- A die spring, 25 mm across, pushes a robot's wheel arm down. This part passes the spring's force into the arm.
- It also holds the spring's guide screw firmly: 12 mm shoulder, then an M10 thread 16 mm long.
- Datum: the spring's axis, which is level and points forward.
- The arm is steel, 12.7 mm thick, reaching 8 mm to one side of the axis and 4.7 mm to the other. It offers a step: a ledge 16 mm below the axis and, ahead of it, a riser up to 7 mm below the axis.
- Measured forward from the spring's other end, the ledge runs from 38 to 50 mm and the riser stands at 50 mm. The spring's fitted length is 42 mm.
- Force: up to 1690 N forward, repeated at every bump.
- Indoors, dry. Yearly need: 800.

The part has to turn a forward push of 1690 N into the arm's step. A flat plate across the spring does this, laser cut from 7.94 mm S235, tapped M10 and welded to the arm.

The plate is 28 mm wide and reaches 14 mm above the axis, so the 25 mm spring rests on it all round with 1.5 mm to spare. Its square foot goes down 16 mm to the ledge. The riser backs it up to 7 mm below the axis, so only that length bends: 1690 N x 7 mm = 11.8 N m. On the 12.7 mm of width that the arm backs, this gives 89 MPa, well below the yield of 235 MPa. The weld's life is to be tested.

The screw's shoulder tightens against the face, and the thread uses the full thickness. Its end passes over the riser. The upper corners are rounded to R12.

The part in build123d (millimetres):

```python
"""Spring seat. On the wheel's arm; the shoulder screw is tight in it.
Drawn lying flat: z runs along the spring's axis and points forward, y points up, and z = 0 is the face that the spring pushes on."""

from build123d import *

LUG_T = 7.94
SHOULDER_THREAD = (10, 16)
SEAT_HALF = 14
SEAT_DROP = 16
UP = (Align.CENTER, Align.CENTER, Align.MIN)


def disc(d, z0, z1, points=((0, 0),), mode=Mode.ADD, on=Plane.XY):
    with Locations(*[on.location * Pos(x, y, min(z0, z1)) for x, y in points]):
        Cylinder(d / 2, abs(z1 - z0), align=UP, mode=mode)


def bore(d, z0, z1, points=((0, 0),), on=Plane.XY):
    disc(d, z0, z1, points, Mode.SUBTRACT, on)


def doorway(half, top, corner, bottom):
    with BuildSketch() as outline:
        with Locations((0, (top + bottom) / 2)):
            Rectangle(2 * half, top - bottom)
        fillet(outline.vertices().group_by(Axis.Y)[-1], corner)
    return outline.sketch


with BuildPart() as part:
    extrude(doorway(SEAT_HALF, SEAT_HALF, SEAT_HALF - 2, -SEAT_DROP), amount=LUG_T)
    bore(SHOULDER_THREAD[0], 0, LUG_T)

result = part.part
```
